This is the sliding lower leg of a walking machine, from the ankle up into the leg tube. Heights are from the ankle axis.

- Ankle: spherical bearing, outer ring 68 × 25 mm, held by a circlip. The foot's walls are 94 mm apart and reach 60 mm above the axis, its floor is 83 mm below it, and it rolls 8° each way.
- Guides: a bronze bush of 80 mm bore, and a bronze ring of 60 mm bore, 30 mm long, that you carry on top under an M16 bolt and washer.
- Stops: drawn in, the gland's end face meets the ram at 85 mm; fully out, the ring's lower face is at 370 mm.
- Welded on below 83 mm: a pair of ears, 60 mm over both, and opposite them a 30 mm lug.

The ears' cylinder pushes 25 kN, 138 mm off the axis. Wet and gritty. Six a year.

The offset cylinder sets the load: 25 kN × 0.138 m = 3.5 kN m. A solid 80 mm stem sees 70 MPa from it. S355 is strong enough for that and takes the welds of ears and lug.

The stem is turned to 79.82 mm and gets 20 µm of hard chrome after welding, which leaves 0.14 mm in the loose bush and about 0.07 mm once the bush is pressed in. The head is 110 mm in diameter, so its shoulder at 85 mm is the inner stop. Two flats bring it to 76 mm: narrow enough to roll 8° between the foot's walls, wide enough for the 60 mm over the ears. The nose is a 55 mm radius, 28 mm clear of the foot's floor.

The bearing is pressed in from one side against a shoulder, into a seat 0.04 mm under its size, with a circlip groove behind it. On top, a spigot 0.5 mm shorter than the ring lets the washer clamp the ring.

The part in CadQuery (millimetres):

```python
"""Ram. A ball-nosed head with two flats and the seat of the ankle's bearing, and a stem toward -Z."""

import math
import cadquery as cq

RUN = 0.06  # running clearance in a reamed hole, off the shaft
JOURNAL = 0.14  # off a shaft that runs in a bush: pressing the bush in takes up about half
RING_PRESS = 0.04  # a seat is so much smaller than the outer ring of its spherical bearing
CHROME = 0.02  # on the ram
END_PLAY = 0.5  # the spigot is so much shorter than the guide ring
LEAD_IN = 1
SHANK_L = 515
TELESCOPE_RANGE = [-15, 125]
LEG_D = 110
LEG_R = LEG_D / 2
FLATS, FLAT_DEPTH, NECK = 76, 72, 85  # the ram's head, from the ankle
SLEEVE_TOP = 270
GUIDE_BORE = 80
GUIDE_RING_BORE, GUIDE_RING_L = 60, 30  # on the ram's top, runs in the tube
RAM_D, RAM_L, RAM_THREAD = GUIDE_BORE - JOURNAL - 2 * CHROME, SHANK_L + TELESCOPE_RANGE[1] - SLEEVE_TOP, 36
RAM_TOP = RAM_L + GUIDE_RING_L - END_PLAY
ANKLE_BEARING_D, ANKLE_RING_W, ANKLE_THROAT = 68, 25, 62  # GEH40: lets the foot roll onto a cross slope
ANKLE_GROOVE = (71, 2.65)
ANKLE_SEAT = ANKLE_BEARING_D - RING_PRESS
RAM_SPIGOT = GUIDE_RING_BORE - RUN
RAM_STEM = [(RAM_D, -NECK), (RAM_D, LEAD_IN - RAM_L), (RAM_D - 2 * LEAD_IN, -RAM_L), (RAM_SPIGOT, -RAM_L), (RAM_SPIGOT, LEAD_IN - RAM_TOP), (RAM_SPIGOT - 2 * LEAD_IN, -RAM_TOP)]

ram = (
    cq.Workplane("XZ")
    .moveTo(0, LEG_R)
    .threePointArc((LEG_R * math.sqrt(0.5), LEG_R * math.sqrt(0.5)), (LEG_R, 0))
    .lineTo(LEG_R, -NECK)
    .polyline([(d / 2, z) for d, z in RAM_STEM] + [(0, -RAM_TOP)], includeCurrent=True)
    .close()
    .revolve(360, (0, 0), (0, 1))
)
flats = (
    cq.Workplane("XY", origin=(0, 0, -FLAT_DEPTH))
    .pushPoints([(0, k * (FLATS + LEG_R) / 2) for k in (-1, 1)])
    .rect(LEG_D, LEG_R)
    .extrude(2 * FLAT_DEPTH)
)
throat = cq.Workplane("XZ").circle(ANKLE_THROAT / 2).extrude(LEG_R, both=True)
seat = cq.Workplane("XZ").workplane(offset=-ANKLE_RING_W / 2).circle(ANKLE_SEAT / 2).extrude(FLATS)
groove = (
    cq.Workplane("XZ")
    .workplane(offset=ANKLE_RING_W / 2)
    .circle(ANKLE_GROOVE[0] / 2)
    .extrude(ANKLE_GROOVE[1])
)
thread = cq.Workplane("XY", origin=(0, 0, -RAM_TOP)).circle(16 / 2).extrude(RAM_THREAD)  # M16

result = ram.cut(flats).cut(throat).cut(seat).cut(groove).cut(thread)
```
